An adult with a screwdriver may change the cell of this children's tablet; a child must not get at it, and no small part may come loose. Datum: cover centre, z 0 on the tablet's back, +z inward; mm.
- Recess in the back: 80.3 x 72.3, 4 deep, corners R4.
- Two windows in its +y wall, 10.6 wide at x ±22, from z 2 to 6 and 3.1 deep.
- M3 threaded inserts at (±22,−31), from z 10.5 to 14.5, with ø3.3 clearance below them.
- Cell 62 x 50, 38 g, centred at (5.5,0), its face at z 3.4. Foam pads 50 x 8 x 2 at y ±19 go between it and the cover.
- Nothing may stand out from the back.
- Allow for 90 N pulling the cover outward.
- 100,000 a year.

Snap catches alone would yield to a determined child, so the cover hooks in along one edge and is screwed along the other. It is an ABS tray with a 2 mm floor and a 4 mm high rim, moulded without side actions because the hooks point outward from the rim.

Each hook is 10 mm wide and 1.9 mm thick. Should one hook take all 90 N, shear is 90 / (10 x 1.9) = 4.7 MPa, but bending governs. With the load at the middle of the hook's overlap with the back, 1.7 mm out from the rim, it is 6 x 90 x 1.7 / (10 x 1.9²) = 25 MPa. ABS yields at about 40 MPa, so the hook holds with a factor of 1.6.

The screws are waisted M3 x 12 with a 2 mm neck and 4.5 mm of thread. Each is driven once through a 2.5 mm hole, which then keeps it. Undone, the thread lies in the 6.5 mm between cover and insert and turns free, with 2 mm of travel. Counterbores 2.5 mm deep sink the 2.4 mm heads below the back. The tray's floor leaves 1.4 mm to the cell, which squeezes the 2 mm pads by 30%.

The model, in CadQuery:

```python
"""Battery cover. A shallow tray with two hooks, and two counterbored pads for its captive screws"""

import math

import cadquery as cq

WALL = 2
DRAFT = 1.5
FINE_DRAFT = 0.5
COVER = (80, 72)
COVER_DEPTH = 4
COVER_HOLES = [(-22, -31), (22, -31)]
HOOK, HOOK_Z = (10, 3), WALL + 0.1  # the cover's hooks lie opposite its screws
CAPTIVE = (3, 12)
KEEPER_HOLE = 2.5  # the thread is driven once through this hole in the cover, which then keeps the screw
SEAT = 1.5


def posts(points, d, tip, root):
    """Round bosses or core pins, d across at the tip and wider toward the root."""
    height = abs(root - tip)
    post = cq.Solid.makeCone(
        d / 2,
        d / 2 + height * math.tan(math.radians(FINE_DRAFT)),
        height,
        cq.Vector(0, 0, tip),
        cq.Vector(0, 0, 1 if root > tip else -1),
    )
    return cq.Workplane("XY").pushPoints(points).eachpoint(lambda loc: post.moved(loc))


def cover_hooks():
    """The cover's two hooks, from the middle of its rim outward"""
    reach = WALL / 2 + HOOK[1]
    return (
        cq.Workplane("XY")
        .workplane(offset=HOOK_Z)
        .pushPoints([(x, (COVER[1] - WALL + reach) / 2) for x, _ in COVER_HOLES])
        .rect(HOOK[0], reach)
        .extrude(COVER_DEPTH - HOOK_Z, taper=DRAFT)
    )


outline = cq.Sketch().rect(*COVER).vertices().fillet(4).reset()

pocket = (
    cq.Workplane("XY")
    .workplane(offset=WALL)
    .rect(*[v - 2 * WALL for v in COVER])
    .extrude(COVER_DEPTH - WALL)
    .edges("|Z")
    .fillet(2)
)

result = (
    cq.Workplane("XY")
    .placeSketch(outline)
    .extrude(COVER_DEPTH, taper=DRAFT)
    .cut(pocket)
    .union(cover_hooks())
    .union(posts(COVER_HOLES, 3 * CAPTIVE[0], COVER_DEPTH, WALL))
    .cut(posts(COVER_HOLES, 2 * CAPTIVE[0] + 0.5, COVER_DEPTH - SEAT, 0))
    .cut(posts(COVER_HOLES, KEEPER_HOLE, 0, COVER_DEPTH))
)
```
